- One of two feet, 43 mm apart, on which the rear of a bench instrument's sampler stands. They level it.
- Each screws up into a 12 mm aluminium leg with an M6 thread, 16 deep. The leg's end is 17 mm above the surface it stands on.
- That surface is painted sheet metal and may lie up to 2 mm low.
- The fitter sets the height with his fingers, with the sampler in place.
- One foot may have to carry the whole sampler for a moment: 40 N.
- Dry laboratory air, now and then wiped with solvent.
- 240 a year.

Screwed home, the foot is 17 mm high, which suits a surface at its nominal height; a low one is met by screwing it out. The M6 stud is 14 mm long with a 2 mm relief at its root. Two turns out give 2 mm, and 12 mm of thread stays engaged.

Fingers need something to hold, so the shank keeps the leg's 12 mm diameter and has a diamond knurl over 7.5 mm. Below that it flares to 21 mm. The flat underneath is 20 across, so 40 N presses on the paint with only 0.13 MPa.

All of it is round, so it is turned from one bar. I choose 303 stainless: it cuts freely, and once passivated it needs no coating that solvent or fingers could wear off.

CAD program (FreeCAD, mm):

```python
"""Foot. Its shank is knurled: it is screwed out until the sampler stands level."""

from math import pi

import FreeCAD as App
import Part
from FreeCAD import Vector

AXIS_HEIGHT = 78
EDGE = 0.5
M6 = (6, 1)
M6_RELIEF_D = 4.6
RELIEF_W = 2
KNURL_PITCH, KNURL_DEPTH = 1.2, 0.2
DECK = 29
LEG_D = 12
LEG_L = 32
FOOT_STUD = 14
FOOT_H = AXIS_HEIGHT - DECK - LEG_L
FOOT_D, FOOT_RIM, FOOT_GRIP = 21, 1.5, 8.5


def half_section(*points):
    """Face of a turned piece, from points as (radius, z)."""
    corners = [Vector(r, 0, z) for r, z in points]
    return Part.Face(Part.makePolygon(corners + corners[:1]))


def diamond_knurl(d, z0, z1):
    """Rows of pits, each row half a pitch on from the last."""
    count = round(pi * d / KNURL_PITCH)
    # The pit's flanks run on a little past the surface, for a clean cut
    over = 1.1
    w = 0.4 * KNURL_PITCH * over
    bottom = d / 2 - KNURL_DEPTH
    x = bottom + KNURL_DEPTH * over
    mouth = Part.makePolygon([Vector(x, w, 0), Vector(x, 0, 2 * w), Vector(x, -w, 0), Vector(x, 0, -2 * w), Vector(x, w, 0)])
    pit = Part.makeLoft([mouth, Part.Vertex(bottom, 0, 0)], True, True)
    pits = []
    for row in range(1, round((z1 - z0) / KNURL_PITCH)):
        for k in range(count):
            turn = App.Rotation(Vector(0, 0, 1), (k + row / 2) * 360 / count)
            place = App.Placement(Vector(0, 0, z0 + row * KNURL_PITCH), turn)
            pits.append(pit.transformed(place.toMatrix()))
    return pits


def stud_outline(thread, relief_d, length, relief_w=RELIEF_W):
    """Half section of a threaded end, from its shoulder at z = 0 to its tip."""
    r, lead = thread[0] / 2, thread[0] / 2 - relief_d / 2
    return [(relief_d / 2, 0), (relief_d / 2, relief_w), (r, relief_w), (r, length - lead), (r - lead, length), (0, length)]


section = half_section((0, -FOOT_H), (FOOT_D / 2 - EDGE, -FOOT_H), (FOOT_D / 2, EDGE - FOOT_H), (FOOT_D / 2, FOOT_RIM - FOOT_H), (LEG_D / 2, -FOOT_GRIP),
                       (LEG_D / 2, -EDGE), (LEG_D / 2 - EDGE, 0), *stud_outline(M6, M6_RELIEF_D, FOOT_STUD))
foot = section.revolve(Vector(0, 0, 0), Vector(0, 0, 1), 360)
foot = foot.cut(diamond_knurl(LEG_D, EDGE - FOOT_GRIP, -EDGE))

result = foot
Part.show(result)
```
